We need a stopper for the water tank in the handle of a window cleaning robot. The user opens it with a fingertip and must not lose it.

Take the filler's axis as datum, on the floor of the recess that the stopper lies in. The filler is a 15 mm hole, 4 mm deep. A 3 mm hole for a tether goes through a 1.8 mm wall, 22 mm below the filler. The recess is 24 mm wide with half-round ends and 2.5 mm deep. It reaches 18 mm above the filler and 31 mm below it, and nothing may stand out of it.

A pump draws from the tank, so air must get in. Water or glass cleaner stands up to 25 mm above the filler when the robot hangs upright on the pane, and up to 75 mm when it has turned head down, and must not run out. 30,000 a year.

Sealing, tether and hinge all want a soft material that bears cleaner, so one piece of silicone, pressed in a mould, does all three. The stopper is 15.5 mm across in the 15 mm hole. It is hollow from below, which leaves a 2.25 mm wall that gives easily. The tether peg is 3.5 mm in its 3 mm hole, with a tapered 4.3 mm head that is pushed through once with a blunt pin.

The flap is 2 mm thick, so it lies 0.5 mm below the recess's edge. A round tab stands 3.5 mm past its end, with 4.5 mm of free recess beyond for a fingertip. A dimple marks where to press.

Air enters through a 0.12 mm hole, drilled by laser after moulding. In a 0.5 mm hole water's surface tension holds about 4 x 0.072 / 0.0005 = 580 Pa, against 245 Pa from 25 mm of water. That serves upright, but head down 75 mm of water press with 735 Pa, and such a hole weeps. Cleaner wets better: at about 0.03 N/m it is held to only 240 Pa, and weeps even upright. The 0.12 mm hole holds 4 x 0.03 / 0.00012 = 1000 Pa of cleaner, against the 735 Pa head down, and that case is still to be tested.

So fine a hole is hard to drill through the 1.8 mm of silicone under the dimple, so a 3 mm pocket from below leaves a skin of 0.6 mm there, five times the hole's width. Where water covers the hole, air bubbles in once the pump has drawn 4 x 0.072 / 0.00012 = 2400 Pa, as much as lifting water by a quarter of a metre, which a small diaphragm pump does.

The model, in build123d:

```python
"""Tank plug.

y points up the pane and z out of the tank. The filler's axis meets the recess's floor at (0, 26, 82).
"""

import math
from build123d import *

THIN = 1.8
FINE_DRAFT = 0.6
LEAD = 0.4
LAND = 2.8
RECESS_Z = 82
FILL_Y, DIMPLE_D, STOPPER_Y, STOPPER_W, STOPPER_L, STOPPER_T = 26, 13.5, 16.5, 19.5, 39, 2
FILL_D, TETHER_Y, TETHER_D, SQUEEZE = 15, 4, 3, 0.5  # filler, the plug's tether peg, oversize of stoppers
BREATHER_D, SKIN_D, SKIN_T = 0.12, 3, 0.6  # breather, drilled by laser after moulding, and the thin skin that it goes through
CUT = Mode.SUBTRACT


def slope(angle):
    return math.tan(math.radians(angle))


def turned(*profile):
    """A solid of revolution about z from (radius, z) corners."""
    return Solid.revolve(Face(Wire.make_polygon([(r, 0, z) for r, z in profile])), 360, Axis.Z)


def disc(d, z0, z1):
    return Solid.make_cylinder(d / 2, abs(z1 - z0), Plane.XY.offset(min(z0, z1)))


def peg(d, root, tip, lead=LEAD):
    """A spigot with a lead-in at its tip."""
    return turned((0, root), (d / 2, root), (d / 2, tip - math.copysign(lead, tip - root)), (d / 2 - lead, tip), (0, tip))


def bore(d, mouth, floor, lead=LEAD):
    """A cored hole: a lead-in at its mouth, then draft, and a straight land at its floor."""
    inward, taper = math.copysign(1, floor - mouth), max(abs(floor - mouth) - lead - LAND, 0)
    r = d / 2 + taper * slope(FINE_DRAFT)
    land = [(d / 2, floor - inward * LAND)] if taper else []
    return turned((0, mouth), (r + lead, mouth), (r, mouth + inward * lead), *land, (d / 2, floor), (0, floor))


def tether(root, through):
    """A soft peg that seals its hole, with a head that is pushed through."""
    r, end = (TETHER_D + SQUEEZE) / 2, root - through
    return turned((0, root), (r, root), (r, end), (r + 0.4, end), (r - 0.7, end - 2), (0, end - 2))


top = RECESS_Z + STOPPER_T
with BuildPart() as plug:
    with BuildSketch(Plane.XY.offset(RECESS_Z)):
        with Locations((0, STOPPER_Y)):
            SlotOverall(STOPPER_L, STOPPER_W, rotation=90)
        with Locations((0, FILL_Y + 7)):
            Circle(6.5)  # finger tab
    extrude(amount=STOPPER_T)
    with Locations((0, FILL_Y)):
        add(peg(FILL_D + SQUEEZE, RECESS_Z, RECESS_Z - 4, 0.8))
        add(bore(DIMPLE_D - 1.6, top, top - 1.2, 0.8), mode=CUT)
        add(disc(FILL_D - 4, RECESS_Z - 4, RECESS_Z - 1), mode=CUT)
        add(disc(SKIN_D, RECESS_Z - 1, top - 1.2 - SKIN_T), mode=CUT)  # pocket that leaves the skin under the dimple
        add(disc(BREATHER_D, RECESS_Z - 1, top), mode=CUT)
    with Locations((0, TETHER_Y)):
        add(tether(RECESS_Z, THIN))

result = plug.part
```
